- Guides and holds the parking leg of a tractor-mounted plough.
- The parking leg is a round tube, 33.7 mm across, that slides upright through it and is pinned at several heights.
- A horizontal arm, 44.45 mm square, is welded to its front face. Datum: the arm's axis.
- The pin is 12 mm thick and enters from behind. Its clip sits 54.5 mm from the head and must be reachable in front.
- Parked, allow half of the plough's 175 kg on the pin.
- The leg's foot can stand 700 mm below the datum, so slack shows there.
- Mud, rain and paint must not jam it.
- 300 a year.

A piece of square tube in S235 does the job: 44.45 mm outside with a 3.96 mm wall. It matches the arm's width, and its flat front takes the weld. Inside it is 36.5 mm, which leaves the round leg 2.8 mm of play in all for paint and mud.

It is 117 mm long, from 32 mm above the arm's axis to 85 mm below. Over that length the play lets the foot swing about 16 mm each way, which is harmless.

The pin hole is 13 mm and goes through front and back, 70 mm below the datum. The arm covers the front wall down to 22 mm, so the pin and its clip come out clear beneath it. The clip ends up 10 mm in front of the sleeve.

Half the plough's weight, 0.86 kN, presses on the two walls with only 9 MPa. The tube is sawn square and drilled through in one pass.

The part in CadQuery (millimetres):

```python
"""Stand sleeve."""

import cadquery as cq

HOLE_M12 = 13
SLEEVE, SLEEVE_WALL, SLEEVE_CORNER, SLEEVE_Z, STAND_PIN_Z = 44.45, 3.96, 7, (-85, 32), -70


def rounded_bar(side, corner, start, end):
    return (
        cq.Workplane("XY", origin=(0, 0, start))
        .rect(side, side)
        .extrude(end - start)
        .edges("|Z")
        .fillet(corner)
    )


def square_tube(side, wall, corner, start, end):
    bore = rounded_bar(side - 2 * wall, corner - wall, start, end)
    return rounded_bar(side, corner, start, end).cut(bore)


pin_hole = (
    cq.Workplane("XZ")
    .center(0, STAND_PIN_Z)
    .circle(HOLE_M12 / 2)
    .extrude(SLEEVE, both=True)
)

sleeve = square_tube(SLEEVE, SLEEVE_WALL, SLEEVE_CORNER, *SLEEVE_Z).cut(pin_hole)

result = sleeve
```
